- Upright cross member in the welded frame of a lifting vehicle; 600 a year. x runs from the vehicle's middle, z from the floor.
- Stands on a base plate at z = 30. Crosses two 6 mm long ribs at x = ±190, which fill the crossing up to z = 85.
- Supports and locates two column decks: underside z = 110, x = 181 to 316, each with a 20 mm slot at x = 280.
- The decks are faced after welding; the cutter reaches 40 mm inboard of them.
- Chain ducts, 15 wide and 25 high, pass through on the base at x = ±273.
- Batteries up to z = 180 stand close behind the middle and need cooling air.
- Castor arms swing over it from x = ±322 outward, underside z = 78, dipping 1.7.
- Loads: 6.2 kN down from a deck; 3.9 kN up from a lug at x = 366, welded to the rib and to the base plate; its pin lies 35 mm off the rib's plane.
- Indoors, painted with the frame.

Every edge this rib needs lies in one plane, so it is a 6 mm S355 plate, laser-cut with every slot and tenon in it, and welded.

Under the decks it is 80 mm high. Tenons 8 mm high enter their slots and set their place. The middle rises to z = 196 to wall in the batteries. That tower ends at x = ±135, 46 mm short of the decks, so the cutter runs past it. Two 80 × 56 windows let air through.

Slots 6.2 wide, open below, drop over the long ribs. Gates 15.6 × 26.5 locate the ducts. Above a gate 53.5 mm of plate remain: 6,200/(53.5 × 6) = 19 MPa in shear.

From x = 319 outward the rib is only 42 mm high, which leaves the arms about 2 mm at full dip, beside the step's rounded corner. There the lug's load gives 3,900 × 47/(6 × 42²/6) = 104 MPa in bending, even without the base plate's help. The twist from the pin's offset, 3,900 × 35 = 136,500 N mm, does need that help: the rib alone would see 3 × 136,500/(42 × 6²) = 271 MPa in shear, where S355 yields at about 205. So the lug's weld to the base plate must not be left out.

CAD program (OpenSCAD, mm):

```openscad
// Cross rib.

$fn = 96;

COLUMN = 250;  // from the vehicle's middle to a column's
BASE_Z = 30;
BASE_X = 380;
RIB = 190;
RIB_T = 6;
RIB_TOP = 196;
RIB_TOWER = 135;
CROSSING_Z = 85;
TENON_PLAY = 0.2;
CHAIN_GATE = [15.6, 26.5];
AIR_WINDOW = [80, 56];
AIR_WINDOW_AT = [65, 85];
DECK_Z = 110;
DECK_TENON = [280, 20, 8];  // place, length, height
LUG_TOP = 72;
RIB_STEP = 319;
CHAIN_PITCH = 9.525;
TEETH = 15;
PITCH_R = CHAIN_PITCH / 2 / sin(180 / TEETH);
TOWER_R = 10;

module rounded_rectangle(size, r) {
    offset(r = r)
        square([size[0] - 2 * r, size[1] - 2 * r], center = true);
}

// Low under the decks, which its tenons locate, with a tower that walls in the batteries; y is the height above the floor.
module rib_outline(half) {
    difference() {
        union() {
            translate([-half, BASE_Z])
                square([2 * half, DECK_Z - BASE_Z]);
            hull() {
                translate([-RIB_TOWER, BASE_Z])
                    square([2 * RIB_TOWER, DECK_Z - BASE_Z]);
                for (side = [-1, 1])
                    translate([side * (RIB_TOWER - TOWER_R), RIB_TOP - TOWER_R])
                        circle(TOWER_R);
            }
            for (side = [-1, 1])
                translate([side * DECK_TENON[0], DECK_Z])
                    square([DECK_TENON[1], 2 * DECK_TENON[2]], center = true);
        }
        for (side = [-1, 1])  // they locate the chain's ducts
            translate([side * (COLUMN + PITCH_R), BASE_Z])
                rounded_rectangle([CHAIN_GATE[0], 2 * CHAIN_GATE[1]], 2);
    }
}

linear_extrude(RIB_T)
    difference() {
        rib_outline(BASE_X);
        for (side = [-1, 1]) {
            translate([side * RIB, BASE_Z])
                square([RIB_T + TENON_PLAY, 2 * (CROSSING_Z - BASE_Z)], center = true);
            translate([side * AIR_WINDOW_AT[0], AIR_WINDOW_AT[1]])  // air to the batteries
                rounded_rectangle(AIR_WINDOW, 12);
            translate([side * BASE_X, DECK_Z])  // the castors' arms pass over
                rounded_rectangle([2 * (BASE_X - RIB_STEP), 2 * (DECK_Z - LUG_TOP)], 8);
        }
    }
```
